A wafer press and its shuttle stand on a steel table, which rests on a welded stand with four legs. Design the leg. Heights are in mm from the top of its sole plate.
- Sole plate: 160 × 90, with a Ø10 hole in its middle. Two M8 cap screws, with Ø13 heads, stand 63 either side of the leg's axis.
- Above: a level square tube, 80 wide, with its underside at 506.
- A 50 mm square tie meets one face of the leg between 20 and 70.
- About 1,000 kg rest on the stand. If only two diagonal legs bear, each takes 5 kN.
- The shuttle's drive pushes the table lengthwise with up to 3.2 kN for short times, or 0.8 kN a leg. Sway spoils the wafer's position. The pressing force itself stays inside the press.
- Forty legs a year.

Weight hardly matters here; sway does. The leg is 80 × 80 × 5 square tube in S235, sawn to 506 and welded into the stand, which is then painted.

Under 5 kN it sees 5,000 / 1,460 mm² = 3.4 N/mm². For the shuttle's push I take a foot that acts as a hinge, under a stiff top: 800 N × 506³ / (3 × 210,000 × 1.35 million mm⁴) = 0.12 mm. A 50 × 50 × 5 tube would give 0.6 mm.

At 80 wide, the leg is flush with the tube above, and its flat faces are wide enough for the 50 mm tie. On the sole it leaves 5 mm for the weld along the two long edges, and 16.5 mm to the screw heads for weld and key.

It has no holes. The air that warms up during welding escapes through the hole in the sole.

The model, in build123d:

```python
"""Stand leg."""

from build123d import *

TUBE_CORNER = 1.5
BASE_TOP = 168
LEG = 80
LEG_WALL = 5
SOLE = (160, 90, 12)
TABLE_TOP = 800
TABLE_T = 20
BEARER_STRIP = (50, 14)
BEARER_TOP = TABLE_TOP - TABLE_T - BEARER_STRIP[1]
LEG_H = BEARER_TOP - LEG - BASE_TOP - SOLE[2]
X, Y, Z = Vector(1, 0, 0), Vector(0, 1, 0), Vector(0, 0, 1)
ADD, CUT = Mode.ADD, Mode.SUBTRACT
MIDDLE = [(0, 0)]


def across(axis, at):
    return {"x": Plane.YZ.offset(at), "y": Plane.XZ.offset(-at), "z": Plane.XY.offset(at)}[axis]


def pull(sketch, axis, span, mode):
    extrude(sketch.sketch, amount=abs(span[1] - span[0]), dir={"x": X, "y": Y, "z": Z}[axis], mode=mode)


def pads(axis, span, u, v, places=MIDDLE, r=0, mode=ADD):
    """Rectangles u by v with corner radius r, extruded over span."""
    with BuildSketch(across(axis, min(span))) as sketch:
        with Locations(*places):
            RectangleRounded(u, v, r) if r else Rectangle(u, v)
    pull(sketch, axis, span, mode)


def pockets(axis, span, u, v, places=MIDDLE, r=0):
    pads(axis, span, u, v, places, r, CUT)


def box_tube(axis, span, u, v, wall, at=(0, 0)):
    pads(axis, span, u, v, [at], TUBE_CORNER * wall)
    pockets(axis, span, u - 2 * wall, v - 2 * wall, [at], (TUBE_CORNER - 1) * wall)


with BuildPart() as leg:
    box_tube("z", (0, LEG_H), LEG, LEG, LEG_WALL)

result = leg.part
```
